One shaft carries two rockers of a clamp fixture: a lever that must be locked to it and an arm that swings freely through 80 degrees on its front end. Taking the channel's front face as zero and rearward as positive, bushes with 6 mm bores lie from 0.1 to 4.15 mm and from 11.85 to 18.5 mm, the lever's M2.5 set screw presses at 8 mm, a clamp collar grips from 18.53 to 23.53 mm, a 0.2 mm washer of 5.06 mm bore lies against the front face, and the arm's 5 mm bush reaches from -0.2 to -6 mm, held through a second such washer by a 3.2 mm DIN 6799 clip whose rear face is at -6.22 mm. A spring crosses at -8.6 mm, and running play should be 0.02 to 0.07 mm. A hard press on the lever lifts the middle with 382 N and the arm can bend the front end with 1,225 N mm; it is wiped with alcohol, and 50 are made a year.

The shaft is turned from 303 bar, and both journals are ground to 5.97 and 4.97 mm, 0.03 mm under their bores. The smaller end leads, so the shaft enters from the rear through both bushes.

The step between the diameters lies 0.3 mm behind the channel's face, inside the front bush. The washer therefore bears on the channel and not on the step.

The clip's groove is 3.2 mm in diameter and 0.65 mm wide, and its front flank pulls on the clip. The front end stops at -8 mm, 0.6 mm short of the spring. At the rear the shaft runs to 27.5 mm, past the collar.

A flat 5 mm long and 0.5 mm deep takes the set screw, so a burr cannot jam the shaft when it is drawn out. The arm's load governs strength: 1,225 N mm on the 4.97 mm journal is about 102 MPa. The lever's 382 N over a 7.7 mm span gives about 39 MPa at the flat.

The part in CadQuery (millimetres):

```python
"""Shaft. Along z from its front end, 8 mm in front of the channel's front face; the Y values are the fixture's own, with that face at -4.5."""

import cadquery as cq

PLAY = 0.03  # running fits, off the shaft; the bushes carry a film of PFPE grease, which alcohol does not dissolve
ARM_FLOAT = 0.02
END_CHAMFER = 0.4  # on turned pieces
MID_Y = 3.5  # middle plane of channel and lever
CHANNEL_W = 16
FRONT_Y = MID_Y - CHANNEL_W / 2
SHAFT_D, JOURNAL_D, SHAFT_Y0, SHAFT_Y1 = 6, 5, -12.5, 23
SHOULDER_Y = FRONT_Y + 0.3  # inside the front bush
FLAT_L, FLAT_DEPTH = 5, 0.5
CLIP_GROOVE_D = 3.2
CLIP_GROOVE_W = 0.65
CLIP_T = 0.6
WASHER_T = 0.2
ARM_FLANGE_T = 2
ARM_Y = -8.5

WASHER_Y = ARM_Y - ARM_FLANGE_T - ARM_FLOAT
CLIP_Y = WASHER_Y - WASHER_T
GROOVE_Y = CLIP_Y - CLIP_T  # the collar draws the groove's front flank against the clip

journal, shoulder = JOURNAL_D - PLAY, SHOULDER_Y - SHAFT_Y0

front = cq.Workplane("XY").circle(journal / 2).extrude(shoulder).faces("<Z").edges().chamfer(END_CHAMFER)
groove = (
    cq.Workplane("XY", origin=(0, 0, GROOVE_Y - SHAFT_Y0))
    .circle(SHAFT_D / 2)
    .circle(CLIP_GROOVE_D / 2)
    .extrude(CLIP_GROOVE_W)
)
body = (
    cq.Workplane("XY", origin=(0, 0, shoulder))
    .circle((SHAFT_D - PLAY) / 2)
    .extrude(SHAFT_Y1 - SHOULDER_Y)
    .faces("|Z")
    .edges()
    .chamfer(END_CHAMFER)
)
flat = cq.Workplane("XY", origin=(0, FLAT_DEPTH - SHAFT_D, MID_Y - SHAFT_Y0)).box(SHAFT_D, SHAFT_D, FLAT_L)

result = front.cut(groove).union(body).cut(flat)
```
